- Carries a camera and a hose conduit beside a robot's picking tool. Datum: the robot flange's face and axis; z forward, x up.
- Flange: four M6 on radius 25 at 45°; recess 31.5 across, 6 deep; 6 mm dowel at (25, 0), standing 6 proud.
- The tool's housing bears on this part at z = 13.5, under the same M6 screws. Steel sleeves 8 across and 16 long pass through both. The housing has a 4.2 mm hole at (-16, 0), so that it fits one way only.
- Camera: 25 high, 90 wide, 23 deep; centred at x = 114, its back at z = 13.5; two M3 threads at y ±22.5.
- Conduit, 27 across, tied behind the part near (54, 10); allow a 50 N tug.
- Damp air, plant sap. 2,000 a year.

The shape is a flat web with a rim, so it can be moulded in one shot. PBT with 30% glass is stiff and takes up little water. Walls are 2.5 mm at the root, the rims 13.5 mm high to meet housing and camera, with 0.75° of draft.

A 63 mm disc sits on the flange, with a 31.3 mm spigot in its recess and a hole for the dowel. Four bosses hold the steel sleeves, which take the bolts' preload that would make plastic creep. A 4 mm peg keys the housing.

A 40 mm wide mast rises to the camera. A 50 N tug 36 mm above the upper bolts bends it with 1,800 / 205 = 9 MPa. Two slots, one above the other, take the conduit's tie.

The camera sits on two bosses, with a gusseted shelf about 0.5 mm below it. Above it the panel runs on to x = 164, with three shallow pockets in each edge; these need two slides in the mould.

The model, in CadQuery:

```python
"""Tool bracket."""

import math
import cadquery as cq

CLEAR = {2: 2.4, 2.5: 2.9, 3: 3.4, 4: 4.5, 5: 5.5, 6: 6.6}
DOWEL_D = 6
SPIGOT_D = 63
CENTRE_D = 31.5
TOOL_BOLT_R = 25
TOOL_WALL, TOOL_DRAFT = 2.5, 0.75  # wall at the root, draft in degrees
LIMITER_HOLE = 8.2
BRACKET_T, MAST_W, MAST_H, MAST_TOP, PANEL_W, PANEL_X, PANEL_Z = 13.5, 40, 128, 164, 56, (80, 95), 6
CONDUIT_X, SLOT_Y, SLOT_SPAN, TIE_SLOT = 54, 10, 10, (3, 14)  # middle of the two slots for the conduit's tie, their spacing along x, and their size
PANEL_RIBS, PANEL_POCKET = (104, 123, 142, 161), (1, 7)  # ribs between the pockets in both edges of the panel; their depth and width
PEG_X = -16
PEG_D = 4
CAMERA_X, CAMERA, CAMERA_HOLES, SHELF_Z = 114, (25, 90, 23), 45, 30
DOWN = cq.Plane(origin=(0, 0, 0), xDir=(1, 0, 0), normal=(0, 0, -1))


def tan(degrees):
    return math.tan(math.radians(degrees))


def bracket_trays(inset):
    """Plan and depth of the trays that make up the bracket: disc, mast, camera's seat, upper panel."""
    def oblong(x0, x1, width):
        return (
            cq.Sketch()
            .push([((x0 + x1) / 2, 0)])
            .rect(x1 - x0 - 2 * inset, width - 2 * inset)
            .reset()
            .vertices()
            .fillet(4 - inset)
        )

    return [(cq.Sketch().circle(SPIGOT_D / 2 - inset), BRACKET_T), (oblong(10, PANEL_X[1], MAST_W), BRACKET_T),
            (oblong(PANEL_X[0], MAST_H, PANEL_W), BRACKET_T), (oblong(PANEL_X[1], MAST_TOP, PANEL_W), PANEL_Z),
            (oblong(PANEL_X[1], MAST_TOP, PANEL_W), -PANEL_Z)]


def panel_pockets():
    """Middle and length of each pocket along the panel's edge."""
    return [((x0 + x1) / 2, x1 - x0 - TOOL_WALL) for x0, x1 in zip(PANEL_RIBS, PANEL_RIBS[1:])]


trays, hollows, shelf, lean = bracket_trays(0), bracket_trays(TOOL_WALL), CAMERA_X - CAMERA[0] / 2 - 0.3, BRACKET_T * tan(TOOL_DRAFT)
part = cq.Workplane("XY")
for plan, depth in trays:
    base = cq.Workplane("XY" if depth > 0 else DOWN)
    part = part.union(base.placeSketch(plan).extrude(abs(depth), taper=TOOL_DRAFT))
for plan, depth in hollows:
    base = cq.Workplane("XY", origin=(0, 0, TOOL_WALL)) if depth > 0 else cq.Workplane(DOWN)
    part = part.cut(base.placeSketch(plan).extrude(BRACKET_T, taper=-TOOL_DRAFT))

# Spigot into the tool flange's recess
r = CENTRE_D / 2 - 0.1
part = part.union(
    cq.Workplane("XZ")
    .polyline([(r - 0.5, -3), (r - 0.05, -2.5), (r, 0), (r - 1.7, 0), (r - 1.6, -3)])
    .close()
    .revolve(360, (0, 0, 0), (0, 1, 0))
)

# The camera's shelf, on two gussets
y = (PANEL_W - 1) / 2
part = part.union(
    cq.Workplane("XY", origin=(shelf, 0, TOOL_WALL))
    .polyline([
        (0, -y), (0, y), (-16, y), (-16, y - TOOL_WALL),
        (-TOOL_WALL, y - TOOL_WALL), (-TOOL_WALL, TOOL_WALL - y), (-16, TOOL_WALL - y), (-16, -y),
    ])
    .close()
    .extrude(SHELF_Z - TOOL_WALL, taper=TOOL_DRAFT)
)

# Slots for the conduit's tie
part = part.cut(
    cq.Workplane("XY")
    .pushPoints([(CONDUIT_X + side * SLOT_SPAN / 2, SLOT_Y) for side in (1, -1)])
    .rect(*TIE_SLOT)
    .extrude(TOOL_WALL)
)

limiters = cq.Workplane("XY").polarArray(TOOL_BOLT_R, 45, 360, 4)
camera_bolts = cq.Workplane("XY").pushPoints([(CAMERA_X, side * CAMERA_HOLES / 2) for side in (1, -1)])
for d, places in ((LIMITER_HOLE, limiters), (CLEAR[3], camera_bolts)):
    part = part.union(places.circle(d / 2 + 1.8).extrude(BRACKET_T, taper=TOOL_DRAFT))
    part = part.cut(places.circle(d / 2).extrude(BRACKET_T, taper=-TOOL_DRAFT))
part = part.cut(cq.Workplane("XY").moveTo(TOOL_BOLT_R, 0).circle(DOWEL_D / 2 + 0.1).extrude(TOOL_WALL))

# Peg for the shell
r, top = PEG_D / 2, BRACKET_T + TOOL_WALL + 0.5
part = part.union(
    cq.Workplane("XZ", origin=(PEG_X, 0, 0))
    .polyline([(r + lean, TOOL_WALL), (r - 0.05, top - 0.5), (r - 0.5, top), (0, top), (0, TOOL_WALL)])
    .close()
    .revolve(360, (0, 0, 0), (0, 1, 0))
)

for x, length in panel_pockets():
    part = part.cut(
        cq.Workplane("XY")
        .pushPoints([(x, -PANEL_W / 2), (x, PANEL_W / 2)])
        .box(length, 2 * PANEL_POCKET[0], PANEL_POCKET[1])
    )

result = part
```
